We need the column of a floor stand for a travelling robot. It joins a foot plate, 320 x 500 mm, to a top plate, 240 x 400 mm, whose faces are 520 mm apart. The top plate has a 170 mm square opening in its middle and M12 screws coming through at ±85 x ±150 mm; keep clear of those.

The robot's weight tips the column along the plates' long side with 1.9 kN m. If the robot runs into its end stop, another 5 kN acts in the same direction, 985 mm above the column's lower end. The robot's hand is 1.5 m out, and the column's bending under the weight should move it by no more than a few tenths of a millimetre.

A holder for a hand unit, about 1 kg, goes on the back: two M4 screws 100 mm apart, 360 mm above the lower end. Indoor use, 300 a year.

Stiffness sizes this column. A 200 x 200 x 6 mm square tube in S235 has a second moment of about 28.5 million mm⁴. Under 1.9 kN m over 520 mm it tilts by 0.17 mrad, which is about 0.25 mm at the hand. The end-stop hit raises the moment to 1.9 + 5 x 0.985 = 6.8 kN m, and the stress to only about 24 MPa.

At 200 mm wide the tube stands on solid plate all round the 170 mm opening, and stays 50 mm inside the line of the M12 screws. It is stock tube, so the work is two square saw cuts and two holes. It is then welded to both plates and powder-coated with them.

The holder's M4 threads are tapped straight into the wall. Six millimetres gives more than eight turns, plenty for 1 kg.

The model, in build123d:

```python
"""Pedestal tube."""

from collections import namedtuple
from build123d import *

RIGHT = (1, 0, 0)
BACK = (0, 1, 0)
CUT = Mode.SUBTRACT


def grid(first, second):
    return [(a, b) for a in first for b in second]


def both(half, middle=0):
    return middle - half, middle + half


def around(at, points):
    return [(at[0] + a, at[1] + b) for a, b in points]


Metric = namedtuple("Metric", "pitch core clear head key seat")
METRIC = {3: Metric(0.5, 2.5, 3.4, 5.5, 2.5, 6.5), 4: Metric(0.7, 3.3, 4.5, 7, 3, 7.5), 5: Metric(0.8, 4.2, 5.5, 8.5, 4, 9.5), 6: Metric(1, 5, 6.6, 10, 5, 11),
          8: Metric(1.25, 6.8, 9, 13, 6, 14.5), 12: Metric(1.75, 10.2, 13.5, 18, 10, 20)}
TUBE_W, TUBE_WALL, TUBE_R, TUBE_L = 200, 6, 12, 520
PENDANT_Z = 220
HOLDER_SCREWS = grid(both(50), [140])


def spots(way, level, points):
    """Places on the face that looks along way at that level; a point is the other two coordinates."""
    k = [abs(v) for v in way].index(1)
    return [Plane((*p[:k], level, *p[k:]), x_dir=BACK if k == 0 else RIGHT, z_dir=way).location for p in points]


def drill(places, d, depth):
    with Locations(*places):
        Cylinder(d / 2, depth, align=(Align.CENTER, Align.CENTER, Align.MAX), mode=CUT)


def tap(places, size, depth, blind=False):
    drill(places, size, depth)
    if blind:
        drill(places, METRIC[size].core, depth + 2 * METRIC[size].pitch)


with BuildPart() as p:
    with BuildSketch():
        RectangleRounded(TUBE_W, TUBE_W, TUBE_R)
        RectangleRounded(TUBE_W - 2 * TUBE_WALL, TUBE_W - 2 * TUBE_WALL, TUBE_R - TUBE_WALL, mode=CUT)
    extrude(amount=TUBE_L)
    tap(spots(BACK, TUBE_W / 2, around((0, PENDANT_Z), HOLDER_SCREWS)), 4, TUBE_WALL)

result = p.part
```
